Between two neighbouring ports of a four-port cage for optical modules stands a partition that must shield them, latch and stop the module on either side, and hold the cage's roof down against a pull of 20 N. From the board's face and the cage's mouth: the floor is 0.35 mm thick and has slots of 1.02 x 0.45 mm over the board's holes, the roof lies from 13.65 to 14 mm and has slots of 3.1 x 0.45 mm centred at 9 and 59 mm, and the 4 mm board has 0.9 mm holes at 11, 37 and 63 mm, which a second cage on its other face shares. Ports are 22.88 mm wide at a pitch of 23.23 mm; the 22.58 mm modules have a latch pocket in each flank, 1.5 to 7.5 mm up with its rear edge at 23 mm, and must stop at 68 mm on something between their lips, 2.5 to 8.1 mm up, ahead of a connector at 71 mm. Yearly need: 216,000.

The pitch leaves 0.35 mm between ports, so the partition is one sheet of that thickness and its latches and stops have to come out of it. Half-hard stainless 304 gives them spring, and 216,000 a year pays for a progressive die.

For each port a flap, 2.2 mm wide and 13.8 mm long, is lanced out by 3°. Its end stands 0.72 mm proud and catches the pocket's rear edge at 23 mm. The end lies at 22.78 mm, which leaves a module on its stop 0.22 mm of play. A flap of 14 mm would leave only 0.02 mm, and a small error in either part would keep it out of the pocket. A second tab, bent square, stands 1 mm into the port at 68 mm as the stop. One sheet serves both sides, so the lances for left and right are set 3.2 mm apart in height, which leaves 1 mm of metal between them.

Two 3 mm tabs end flush in the roof's slots, where they can be welded from outside. Three pins, 0.92 mm wide and 0.98 mm over their corners, press into the 0.9 mm holes. Square ends would land on the holes' rims and couldn't start, so each pin's last 0.5 mm tapers to a width of 0.6 mm, which is 0.7 mm over the corners. They are 1.8 mm long, so pins from both faces leave 0.4 mm between them in the 4 mm board. The cage's outer walls have flaps and pins of the same kind, so the designer of the cage shell is asked for the same 13.8 mm and the same taper.

CAD program (FreeCAD, mm):

```python
"""Cage divider. z = 0 is the board's face; y = 0 lies 1 mm behind the cage's mouth."""

import FreeCAD as App
import Part
from FreeCAD import Vector

PORT_W, PORT_H, PORT_PITCH = 22.88, 13.3, 23.23
CAGE_T = round(PORT_PITCH - PORT_W, 2)
CAGE_H = PORT_H + 2 * CAGE_T
MOUTH = -1
PORT_STOP = 67
FLAP_Y, FLAP, STOP_TAB = 8, (2.2, 13.8, 3), (2.2, 1.2, 90)  # lances are width, length, rise
FLAP_Z, STOP_Z, STAGGER = 4.6, 5.3, 1.6         # the stops pass between the OSFP module's upper and lower lips
PIN_YS = (10, 36, 62)
PIN_W = 0.92
PIN_L = 1.8
PIN_TIP_W, PIN_TIP_L = 0.6, 0.5                 # the taper that starts a pin in its hole
TAB_YS, TAB_W = (8, 58), 3
FRONT = -1
REAR = 1


def lances(body, y, mid_z, toward, width, length, rise, t=CAGE_T):
    """Tabs cut on three sides, one rising to each side of the sheet. Each root is on the sheet's middle plane."""
    for side in (-1, 1):
        z = mid_z + STAGGER * side - width / 2
        window = Part.makeBox(t, length, width, Vector(-t / 2, min(y, y + toward * length), z))
        body = body.cut(window)

        start = Vector(-t / 2, y, z)
        end = Vector(t / 2, y, z)
        sides = Part.makePolygon([
            start,
            Vector(-t / 2, y + toward * length, z),
            Vector(t / 2, y + toward * length, z),
            end,
        ])
        root = Part.Arc(end, Vector(0, y - toward * t / 2, z), start).toShape()
        tab = Part.Face(Part.Wire(sides.Edges + [root])).extrude(Vector(0, 0, width))
        tab.rotate(Vector(0, y, z), Vector(0, 0, 1), -toward * side * rise)
        body = body.fuse(tab)
    return body


sheet = Part.makeBox(CAGE_T, PORT_STOP + 2 - MOUTH, PORT_H, Vector(-CAGE_T / 2, MOUTH, CAGE_T))
tabs = [
    Part.makeBox(CAGE_T, TAB_W, CAGE_H - PORT_H, Vector(-CAGE_T / 2, y - TAB_W / 2, PORT_H))
    for y in TAB_YS
]
pins = []
for y in PIN_YS:
    outline = Part.makePolygon([
        Vector(-CAGE_T / 2, py, pz)
        for py, pz in (
            (y - PIN_W / 2, CAGE_T),
            (y - PIN_W / 2, PIN_TIP_L - PIN_L),
            (y - PIN_TIP_W / 2, -PIN_L),
            (y + PIN_TIP_W / 2, -PIN_L),
            (y + PIN_W / 2, PIN_TIP_L - PIN_L),
            (y + PIN_W / 2, CAGE_T),
            (y - PIN_W / 2, CAGE_T),
        )
    ])
    pins.append(Part.Face(outline).extrude(Vector(CAGE_T, 0, 0)))
divider = sheet.multiFuse(tabs + pins).removeSplitter()

# Latch flaps, then forward stops, for the ports on both sides
divider = lances(divider, FLAP_Y, FLAP_Z, REAR, *FLAP)
divider = lances(divider, PORT_STOP + CAGE_T / 2, STOP_Z, FRONT, *STOP_TAB)

result = divider.removeSplitter()
Part.show(result)
```
